At the end of each drone arm, this part joins a lift motor's plate to a 25 mm tube and forms the lower half of the clamp round it. Take the motor's axis and the tube's axis as datum. The tube ends 46 mm inboard. The clamp's upper half meets this part at the tube's mid-plane, with M3 screws 44 and 76 mm inboard and 17.5 mm either side. The motor plate, 56 mm wide, reaches from 38 mm inboard to 33 mm outboard, with its underside 7 mm above the tube's axis and M3 screws at (±27, ±19). Four motor screw heads on a 25 mm circle hang below it. Three 3 mm wires pass from the motor into the tube, which slopes 5° down toward the hub, and rain must not follow them. Thrust is 33 N. 120 are needed a year.

Clamp, tray and wire way are wanted in one light piece, with nut pockets facing down and a hollow inside. Nylon powder printing makes that without tools.

Thrust works 44 mm outside the nearer pair of clamp screws, and the pairs are 32 mm apart. The inner pair therefore takes 33 × 44 / 32 = 45 N, little for two M3 screws. A faceted keel tapers from the clamp into the tray's floor, to lead this moment in gradually.

- The tray has a 2.5 mm floor and leaves room for the motor's screw heads and wires.
- Four 9 mm bosses carry the plate. Their hexagonal pockets keep the nuts from turning.
- The clamp face stands 0.3 mm back from the mid-plane, so the screws grip the tube before the halves meet.
- A shoulder stops the tube's end, and a 13 mm way passes the wires.
- Rain runs toward the tube, so a gutter with a 4 mm drain crosses the floor just ahead of it. A second drain lies under the motor.
- The gutter takes only what runs on the floor. The wires cross above it and slope on into the tube, so through an open way rain would still follow them in. Once the wires are drawn in, the way is therefore closed with neutral-cure silicone over the 4 mm between the tray and the tube's shoulder, worked in round each wire and through their braid. Gutter and drain are kept free of it, so that the water it stops can run off there. Whoever changes a motor cuts the seal out and makes a new one.

The part in CadQuery (millimetres):

```python
"""Motor mount."""

import math

import cadquery as cq


def four(x, y, centre=(0, 0)):
    return [(centre[0] + i * x, centre[1] + j * y) for i in SIDES for j in SIDES]


SIDES = (1, -1)
M3_CLEAR = 3.4
NUT_POCKET = 5.8
CLAMP_GAP = 0.6
BLOCK_T = 10
TUBE_D = 25
ARM_TUBE_L = 280
ARM_L = 336
TUBE_END = BLOCK_T + ARM_TUBE_L - ARM_L
CLAMP_IN, CLAMP_OUT, CLAMP_W, CLAMP_H, CLAMP_CHAMFER, EAR_D, EAR_H = -82, -38, 32, 31, 7, 10, 7
CLAMP_SCREWS = four(16, 17.5, (-60, 0))
TRAY_PLAN = [(CLAMP_OUT + 0.3, 18), (-29, 24.5), (-6, 28), (14, 28), (33, 24.5), (42, 20), (48, 9)]
TRAY_LOW, TRAY_WAIST, TRAY_TOP, TRAY_WALL, NOSE_X, NOSE_TOP = -3, 2, 7, 2.5, 34, 14
PLATE_SCREWS, PLATE_NUT_Z = four(27, 19), 1.5
WIRE_WAY_W = 13
GUTTER, GUTTER_X, DRAIN_D = (5, 18, 2), -33, 4


def rods(points, z, d, length):
    return cq.Workplane("XY", origin=(0, 0, z)).pushPoints(points).circle(d / 2).extrude(length)


def block(at, size):
    return cq.Workplane("XY", origin=at).box(*size, centered=(True, True, False))


def hexagons(points, z, across_flats, length, both=False):
    across_corners = across_flats / math.cos(math.pi / 6)
    return cq.Workplane("XY", origin=(0, 0, z)).pushPoints(points).polygon(6, across_corners).extrude(length, both=both)


def symmetric(half, radius, inset=0, z=0):
    """An outline that is symmetric about X, from its stations (x, half width)."""
    points = [(x, -y, z) for x, y in half] + [(x, y, z) for x, y in half[::-1]]
    outline = cq.Wire.makePolygon(points, close=True)
    if inset:
        outline = outline.offset2D(-inset, "intersection")[0]
    return outline.fillet2D(radius, outline.Vertices())


def octagon(x, width, height, corner):
    w, h = width / 2, height / 2
    points = [
        (w, corner - h), (w, h - corner), (w - corner, h), (corner - w, h),
        (-w, h - corner), (-w, corner - h), (corner - w, -h), (w - corner, -h),
    ]
    return cq.Wire.makePolygon([(x, y, z) for y, z in points], close=True)


# The lower half of the faceted tube clamp
sections = [
    octagon(CLAMP_IN, CLAMP_W - 3, CLAMP_H - 3, CLAMP_CHAMFER),
    octagon(CLAMP_IN + 3, CLAMP_W, CLAMP_H, CLAMP_CHAMFER),
    octagon(CLAMP_OUT - 2, CLAMP_W, CLAMP_H, CLAMP_CHAMFER),
    octagon(CLAMP_OUT + 8, CLAMP_W - 6, 9, 3),
    octagon(CLAMP_OUT + 22, CLAMP_W - 10, 5, 1),
]
keel = (
    cq.Workplane(obj=cq.Solid.makeLoft(sections, True))
    .union(rods(CLAMP_SCREWS, 0, EAR_D, -EAR_H))
    .cut(rods(CLAMP_SCREWS, 0, M3_CLEAR, -EAR_H))
    .cut(rods(CLAMP_SCREWS, -EAR_H, 7.4, -CLAMP_H))
    .cut(block((CLAMP_OUT, 0, -CLAMP_GAP / 2), (200, 100, CLAMP_H)))
    .cut(cq.Workplane("YZ", origin=(CLAMP_IN, 0, 0)).circle(TUBE_D / 2).extrude(TUBE_END - CLAMP_IN + 0.5))
    .cut(cq.Workplane("YZ", origin=(TUBE_END, 0, 0)).circle((TUBE_D - 5) / 2).extrude(4))
)

hull = [symmetric(TRAY_PLAN, 3, inset, z) for inset, z in ((2, TRAY_LOW), (0, TRAY_WAIST), (0, NOSE_TOP - 4), (3, NOSE_TOP))]
room = symmetric([(CLAMP_OUT + 3, 15), (-27, 21), (-6, 24.5), (14, 24.5), (NOSE_X - 3, 21)], 3, z=TRAY_LOW + TRAY_WALL)

result = (
    cq.Workplane(obj=cq.Solid.makeLoft(hull, True))
    .cut(block((NOSE_X - 50, 0, TRAY_TOP), (100, 100, NOSE_TOP)))
    .union(keel)
    .cut(cq.Workplane("XY").add(room).toPending().extrude(NOSE_TOP))
    .cut(block((CLAMP_OUT, 0, TRAY_LOW + TRAY_WALL), (12, WIRE_WAY_W, NOSE_TOP)))  # wire way, sealed round the wires with silicone at assembly
    .union(rods(PLATE_SCREWS, TRAY_LOW, EAR_D - 1, TRAY_TOP - TRAY_LOW))
    .cut(rods(PLATE_SCREWS, TRAY_LOW, M3_CLEAR, NOSE_TOP))
    .cut(hexagons(PLATE_SCREWS, TRAY_LOW, NUT_POCKET, PLATE_NUT_Z - TRAY_LOW, both=True))
    .cut(hexagons(CLAMP_SCREWS, -EAR_H, NUT_POCKET, 2))
    .cut(block((GUTTER_X, 0, TRAY_LOW + TRAY_WALL - GUTTER[2]), GUTTER))  # catches rain at the low end, ahead of the tube
    .cut(rods([(0, 0), (GUTTER_X, 0)], 0, DRAIN_D, -CLAMP_H))  # rain drains
)
```
